Each front wheel of a robotic mower has its motor in the hub and needs a tyre that grips wet grass on a 35-degree slope and softens the ride; 40,000 are needed a year. Widths count from the wheel's middle: the motor's drum, of radius 54, runs from 30 inboard to 35 outboard, where it has a flat face, and on this face stand the five posts of an outer cap, 6.9 mm across on a radius of 50, whose rim, of radius 48.5, lies 6 mm above the face. The ground is 74 mm from the axle, the wheel carries 69 N and drives with up to 5 Nm, and the wheel's arm leaves free a radius of 84 mm and 39 mm inboard.

Grip and torque decide the shape. Sixty-six tapered studs stand in six rows of eleven, each row shifted by half a pitch, so there is always one near the ground. In the middle rows they reach the full 74 mm.

The torque doesn't rely on friction. A flange, 6 mm thick at its inner edge and 5.3 at the posts, lies between the drum's face and the cap's rim, and the cap's posts pass through five holes of 7.2 mm. At 5 Nm each post pushes with 5/(5 x 0.05) = 20 N.

Between drum and tread 22 ribs, 2.2 mm thick inboard and about 3.6 outboard, bridge a gap of about 8 mm. They give under a stone and save material. The tread is 66 mm wide, which leaves 6 mm to the arm.

TPU resists wear and can be injection-moulded. Studs point all round, so the mould has eight tread segments that draw outward, each with two or three of the 22 lines of studs. The outer studs of a segment then stand at most 16.4 degrees off its draw, and their flanks slope by 18, so they come free.

CAD program (FreeCAD, mm):

```python
"""Front tyre."""

import math
import FreeCAD as App
import Part
from FreeCAD import Vector


def polar(r, angle, x=0, y=0):
    return x + r * math.cos(math.radians(angle)), y + r * math.sin(math.radians(angle))


def lean(height, draft=1):
    return abs(height) * math.tan(math.radians(draft))


FRONT_R = 74
STUD_ROWS = 6
DRUM_R, DRUM_Z, FRONT_STUDS, TREAD_HALF, TREAD_R = 54, (-30, 35), 11, 33, 67
FRONT_CAP_Z = 41
FRONT_CAP_PCR = 50
FRONT_CAP_SCREWS = 5

ORIGIN, AXIS = Vector(0, 0, 0), Vector(0, 0, 1)


def Post(d, z0, z1, draft=0.5, x=0, y=0):
    """A round post, d across at z0, that grows toward z1 by the draft."""
    return Part.makeCone(d / 2, d / 2 + lean(z1 - z0, draft), z1 - z0, Vector(x, y, z0))


def Stud(angle, z, r0, r1, root, tip):
    """A tread stud from radius r0 to r1; root and tip are its sizes round and across the tread."""
    sections = []
    for (a, b), r in ((root, r0), (tip, r1)):
        corners = [(a / 2, -b / 2), (a / 2, b / 2), (-a / 2, b / 2), (-a / 2, -b / 2), (a / 2, -b / 2)]
        sections.append(Part.makePolygon([Vector(r, y, z + h) for y, h in corners]))
    return Part.makeLoft(sections, True, True).rotated(ORIGIN, AXIS, angle)


def Ribs(count, r0, r1, z0, z1, t, start=0):
    """Radial ribs, t thick at z0 and thicker toward z1."""
    sections = []
    for z, grow in ((z0, 0), (z1, lean(z1 - z0, 0.6))):
        x0, x1, y = r0 - grow, r1 + grow, t / 2 + grow
        sections.append(Part.makePolygon([Vector(x1, -y, z), Vector(x1, y, z), Vector(x0, y, z), Vector(x0, -y, z), Vector(x1, -y, z)]))
    rib = Part.makeLoft(sections, True, True)
    return [rib.rotated(ORIGIN, AXIS, start + k * 360 / count) for k in range(count)]


half, wall = TREAD_HALF, DRUM_Z[1]

# the tread is crowned: its two slopes meet in an arc of radius 300
crown_r, peak = 300, TREAD_R + 0.8
slope = math.atan2(peak - (TREAD_R - 1), half)
tangent = crown_r * math.tan(slope)
arc_x, arc_z = peak - tangent * math.sin(slope), tangent * math.cos(slope)
middle_x = peak - crown_r * (1 / math.cos(slope) - 1)

outline = Part.makePolygon([Vector(r, 0, z) for r, z in [
    (arc_x, arc_z),
    (TREAD_R - 1, half),
    (59, FRONT_CAP_Z - 2),
    (50 - 5, FRONT_CAP_Z),
    (41.2, FRONT_CAP_Z),
    (41, wall),
    (59, wall),
    (TREAD_R - 5, wall - 5),
    (TREAD_R - 4.3, -half),
    (TREAD_R - 1, -half),
    (arc_x, -arc_z),
]])
crown = Part.Arc(Vector(arc_x, 0, -arc_z), Vector(middle_x, 0, 0), Vector(arc_x, 0, arc_z)).toShape()
tyre = Part.Face(Part.Wire(outline.Edges + [crown])).revolve(ORIGIN, AXIS, 360)

ribs = Ribs(2 * FRONT_STUDS, DRUM_R, TREAD_R - 3.5, DRUM_Z[0], wall + 1, 2.2, 90 + 90 / FRONT_STUDS)
tyre = tyre.multiFuse(ribs).removeSplitter()

studs = []
for row in range(STUD_ROWS):
    z = (STUD_ROWS / 2 - 0.5 - row) * 10.8
    studs += [Stud(90 + (k + row % 2 / 2) * 360 / FRONT_STUDS, z, TREAD_R - 2, FRONT_R - abs(z) ** 2 / 700, (11.5, 10.4), (5.5, 5)) for k in range(FRONT_STUDS)]
tyre = tyre.multiFuse(studs).removeSplitter()

for k in range(FRONT_CAP_SCREWS):
    x, y = polar(FRONT_CAP_PCR, 90 + k * 360 / FRONT_CAP_SCREWS)
    tyre = tyre.cut(Post(7.2, wall - 1, FRONT_CAP_Z + 1, 0.5, x, y))

result = tyre
Part.show(result)
```
